We need the floor of a control cabinet that sits in the base of a machine frame. Forty a year.

Measure x from the frame's centreline and y from its front face. The floor closes an opening 1,110 wide, from y = 45 to 1,355, between rails 45 high. Their inner faces have slots at half height for M5 nuts. In each corner a post leaves only 1,020 between posts, up to 90 from the frame's front and rear. A steel bar 40 wide and 6 thick stands against the front rail at x = 0 and passes through the floor.

The top lies level with the rails. On it stand:
- a computer, 11 kg: 4.2 tapping screws at x -230 and 50, y 230 and 550
- a controller, 8.3 kg: the same screws at x -425 and -275, y 340 and 600
- an upright plate: M5 at x 110 and 490, y 370

A cable entry needs a 36 mm hole at x 470, y 130. Two stiffeners are welded underneath, at y 280 and 570.

The floor carries about 20 kg of equipment and has to fit round four posts and a bar. I cut it by laser from 1.5 mm DC01 and bend it, so every notch and hole comes from one program with no tooling.

The flat lies level with the rails, and 34 mm flanges hang down inside them. They stiffen the edges and carry the screws: two 5.5 holes a side, 900 apart and 22.5 below the top, in line with the slots.

Across, the panel is 1,109 in a 1,110 opening, so it can be lowered in and shimmed on one side. It keeps 1 mm to the end rails and the posts. At the front the flange is split and the flat notched 42 wide, which leaves 1 mm round the bar.

The units' holes are 3.3, for tapping screws straight into the sheet, so no nuts are needed underneath. The upright plate gets 5.5 clearance holes.

The model, in CadQuery:

```python
"""Floor panel. Shuts the cabinet from rail to rail, round the posts and the steel bar (KEEPER).
Modelled upside down: the top is z = 0 and the flanges rise. The origin is the middle of the opening: X is the brief's y less 700, and Y is its x."""

import math
import cadquery as cq


def grid(dx, dy, x=0, y=0):
    """The corners of a rectangle, or the two ends of a line."""
    return list(dict.fromkeys((x + i * dx / 2, y + j * dy / 2) for i in (-1, 1) for j in (-1, 1)))


CLEAR = {2.5: 2.7, 3: 3.4, 4: 4.5, 5: 5.5, 6: 6.6, 8: 9, 10: 11}
PILOT = 3.3  # for 4.2 sheet metal screws
CABLE_HOLE = 36  # takes a grommet or a cable entry
ARM_Y = 870
P = 45
WIDTH = 1200
DEPTH = 1400
SIDE_L = DEPTH - 4 * P
FRONT_L = WIDTH - 4 * P
CROSS_L = WIDTH - 2 * P
BEARER_Y = (370, ARM_Y)  # the first is the y of the upright plate's holes
FLOOR_HOLE = (470, 130)
T = 1.5
PANEL_D = 34
PANEL_GAP = 1
FLOOR = (SIDE_L - 2, CROSS_L, 900)  # width, height of the opening, screw spacing
BACKPLATE_PITCH = 380
KEEPER_W = 40
KEEPER_T = 6
UNITS = {"Computer": ((260, 380, 360), (-90, 390)), "Arm controller": ((130, 320, 300), (-350, 470))}  # size, at
BACKPLATE_X = 300


def block(x0, x1, y0, y1, z0, z1):
    return cq.Workplane("XY", origin=(x0, y0, z0)).box(x1 - x0, y1 - y0, z1 - z0, centered=False)


def flange(a, b, t, leg):
    """Folds up the edge from a to b, which has the flat on its left. leg: its straight length."""
    a, b = cq.Vector(*a), cq.Vector(*b)
    along = (b - a).normalized()
    out = along.cross(cq.Vector(0, 0, 1))
    s = math.sqrt(0.5)
    return (
        cq.Workplane(cq.Plane(origin=b, xDir=out, normal=along * -1))
        .moveTo(0, 0)
        .threePointArc((2 * t * s, 2 * t * (1 - s)), (2 * t, 2 * t))
        .lineTo(2 * t, 2 * t + leg)
        .lineTo(t, 2 * t + leg)
        .lineTo(t, 2 * t)
        .threePointArc((t * s, 2 * t - t * s), (0, t))
        .close()
        .extrude((b - a).Length)
    )


def holes(points, d):
    return cq.Workplane("XY").pushPoints(points).circle(d / 2).extrude(T)


w, h, pitch = FLOOR
end, wide, notch = DEPTH / 2 - P - PANEL_GAP - 2 * T, FRONT_L / 2 - PANEL_GAP, KEEPER_W / 2 + PANEL_GAP
y0, y1 = 2 * T - h / 2, h / 2 - PANEL_GAP - 2 * T

floor = (
    block(-w / 2, w / 2, y0, y1, 0, T)
    .union(block(-end, end, -wide, wide, 0, T))
    .cut(block(-end, P + KEEPER_T + PANEL_GAP - DEPTH / 2, -notch, notch, 0, T))
)
for a, b in (
    ((-w / 2, y0), (w / 2, y0)),
    ((w / 2, y1), (-w / 2, y1)),
    ((end, -wide), (end, wide)),
    ((-end, wide), (-end, notch)),
    ((-end, -notch), (-end, -wide)),
):
    floor = floor.union(flange(a, b, T, PANEL_D - 2 * T))

screws = [
    (y - DEPTH / 2, x)
    for size, at in UNITS.values()
    for x, y in grid(size[0] + 20, size[1] - 60, *at)
]
floor = (
    floor.cut(
        cq.Workplane("XZ", origin=(0, h / 2, 0))
        .pushPoints(grid(pitch, 0, 0, P / 2))
        .circle(CLEAR[5] / 2)
        .extrude(h)
    )
    .cut(holes(grid(0, BACKPLATE_PITCH, BEARER_Y[0] - DEPTH / 2, BACKPLATE_X), CLEAR[5]))
    .cut(holes([(FLOOR_HOLE[1] - DEPTH / 2, FLOOR_HOLE[0])], CABLE_HOLE))
    .cut(holes(screws, PILOT))
)

result = floor
```
